On each track drive of a mobile robot, one M12 hexagon bolt in the shaft's end holds the sprocket's hub against a shoulder, and this part passes the bolt's 35 kN of preload to the hub. The hub's end face is 54.95 mm across with a 35 mm bore, its keyway reaches 20.8 mm from the axis, and the shaft ends 2 mm inside that face; a worn sprocket with a 55 mm bore has to come off over the part while the bolt stays tight. It runs in mud and water, and 300 are needed a year.

The part bridges the hub's bore, so bending settles its thickness. The bolt's head presses at a radius of about 8 mm and the hub supports it from 17.5 mm. At 35 kN, a disc 10 mm thick sees about 170 MPa on average in the section through its hole, which C45 bears. At 6 mm it would be about 480 MPa, and the disc would dish and lose the preload.

A diameter of 50 mm covers the keyway's end at 20.8 mm radius and still lets the 55 mm bore of the sprocket pass. The 13.5 mm hole is the normal clearance for M12.

It is turned and parted off from bar. Both faces get 0.5 mm chamfers, and zinc plating protects it from mud and water.

The model, in build123d:

```python
"""End washer."""

from build123d import *

EDGE = 0.5  # lead-in chamfer
CLEAR = {3: 3.4, 4: 4.5, 5: 5.5, 6: 6.6, 8: 9, 10: 11, 12: 13.5}  # ISO 273 medium
END_WASHER = (50, CLEAR[12], 10)
ON_FLOOR = (Align.CENTER, Align.CENTER, Align.MIN)


def ring(outside, bore, length, edge=EDGE):
    with BuildPart() as part:
        Cylinder(outside / 2, length, align=ON_FLOOR)
        Hole(bore / 2)
        if edge:
            chamfer(part.edges().filter_by(GeomType.CIRCLE), edge)
    return part.part


result = ring(*END_WASHER)
```
